Thin drive tubes in a helicopter end at flexible discs. This part makes the connection, and one version must serve all five places.

Measure from the disc's face. The disc is 88 mm across. Two M8 screws hold our part to it, opposite each other on a 33 mm radius; the heads of two further screws, 13 mm in diameter, stand on our side at 90° to them and must stay clear. The tube begins at 12 mm. Its bore is 32.0 mm in four places and 31.84 mm in the fifth, with an outside diameter of 35 or 36 mm. Two M6 bolts cross it at 26 and 44 mm, at 45° to the M8 screws.

Peak torque is 74 N m, top speed 6,300 rpm. With 30 aircraft a year that makes 150.

Since the tubes are thin, I put the part inside them: a spigot of 31.8 mm that enters both bores. It runs from 12 to 56 mm, so it reaches 12 mm past the second bolt. A 35 mm collar gives the tube its stop.

The flange is 88 mm across and 8 mm thick, milled down to two arms 37 mm wide with tapped M8 holes. A full disc would foul the other screws' heads.

I bore it 25 mm right through to save weight, which leaves a 3.4 mm wall. Each cross bolt passes half of 74 N m, so it presses with 1,300 N on 3.4 x 6 mm at either side, or 64 MPa. In heat-treated 42CrMo4 that leaves ample margin against wear by reversing load. The cross holes are reamed to 6.1 mm. All the round faces are turned, which suits 150 pieces at high speed.

The part in CadQuery (millimetres):

```python
"""Shaft end."""

import cadquery as cq

EDGE = 0.5  # lead-in chamfer of bores, seats and shaft ends
FLANGE_D = 88
FLANGE_T = 8
YOKE_W = 37
COUPLING_R = 33
DRIVE_D, DRIVE_WALL, DRIVE_COLLAR, DRIVE_BOLTS = 35, 1.5, 12, (26, 44)

DRIVE_SPIGOT = DRIVE_D - 2 * DRIVE_WALL - 0.2
BORE_D = 25
LENGTH = 56

# Turned body
flange = cq.Workplane("XY").circle(FLANGE_D / 2).extrude(FLANGE_T).faces("|Z").edges().chamfer(EDGE)
collar = cq.Workplane("XY").circle(DRIVE_D / 2).extrude(DRIVE_COLLAR).faces(">Z").edges().chamfer(EDGE)
spigot = cq.Workplane("XY").circle(DRIVE_SPIGOT / 2).extrude(LENGTH).faces(">Z").edges().chamfer(EDGE)
bore = cq.Workplane("XY").circle(BORE_D / 2).extrude(LENGTH)

body = (
    flange.union(collar)
    .union(spigot)
    .cut(bore)
    .edges(cq.selectors.RadiusNthSelector(0))
    .chamfer(EDGE)
)

# Cuts a flange to two tapped arms; the screws of the other flange pass beside them.
arms = cq.Workplane("XY").box(2 * FLANGE_D, YOKE_W, 200)
arm_holes = (
    cq.Workplane("XY")
    .pushPoints([(COUPLING_R, 0), (-COUPLING_R, 0)])
    .circle(8 / 2)
    .extrude(FLANGE_T)
)

# Cross holes for the drive bolts
bolt_holes = (
    cq.Workplane(cq.Plane(origin=(0, 0, 0), xDir=(0, 0, 1), normal=(1, 1, 0)))
    .pushPoints([(z, 0) for z in DRIVE_BOLTS])
    .circle(6.1 / 2)
    .extrude(60, both=True)
)

result = body.intersect(arms).cut(arm_holes).cut(bolt_holes)
```
